Fence posts round a robot cell stand on the hall floor and carry glass panes and cameras. This part joins a post to the floor.

- Datum: the post's axis.
- The post is an 80 mm square aluminium profile, its corners rounded to a radius of 8 mm. Its end has four M8 threads, 22 mm deep, at (±26, ±26).
- The floor takes M10 anchors, with 20 mm washers that must clear the post and be reached from above.
- Someone leaning on a pane close to a post loads it with up to 500 N at 1.4 m height, in either direction.
- The underside has to lie flat on the floor.
- At most 160 mm square, so that nobody trips on it.
- 250 a year, indoors.

A flat square plate does the job: laser-cut from 8 mm 6061-T6, with nothing to bend or weld. The post is screwed on from below, so its four 9 mm holes are countersunk to 18 mm on the underside and the heads end flush.

The anchors go at (±54, ±54). Their washers then clear the post's corners by 13 mm, and their centres lie 16 mm from the edge of the 140 mm plate.

The lean makes 500 N × 1.4 m = 700 N m. Tipping about the plate's edge, the two far anchors pull with 700 / 0.124 = 5.6 kN. That acts 28 mm from the line of the post's screws and bends the plate with 158 N m. Through the two countersinks 104 mm of width is left, which gives about 142 MPa, under the 240 MPa that 6061-T6 bears.

The part in CadQuery (millimetres):

```python
"""Post foot."""

import cadquery as cq

CLEAR = {3: 3.4, 4: 4.5, 5: 5.5, 6: 6.6, 8: 9, 10: 11, 12: 13.5, 16: 17.5, 20: 22}


def corners(x, y):
    return [(x, y), (-x, y), (-x, -y), (x, -y)]


POST_FOOT, POST_FOOT_T, ANCHOR = 140, 8, 54
POST_PORTS = corners(26, 26)


result = (
    cq.Workplane("XY")
    .box(POST_FOOT, POST_FOOT, POST_FOOT_T, centered=(True, True, False))
    .edges("|Z")
    .fillet(3)
    .faces("<Z")
    .workplane(origin=(0, 0, 0))
    .pushPoints(corners(ANCHOR, ANCHOR))
    .hole(11)
    .faces("<Z")
    .workplane(origin=(0, 0, 0))
    .pushPoints(POST_PORTS)
    .cskHole(CLEAR[8], 18, 90)
)
```
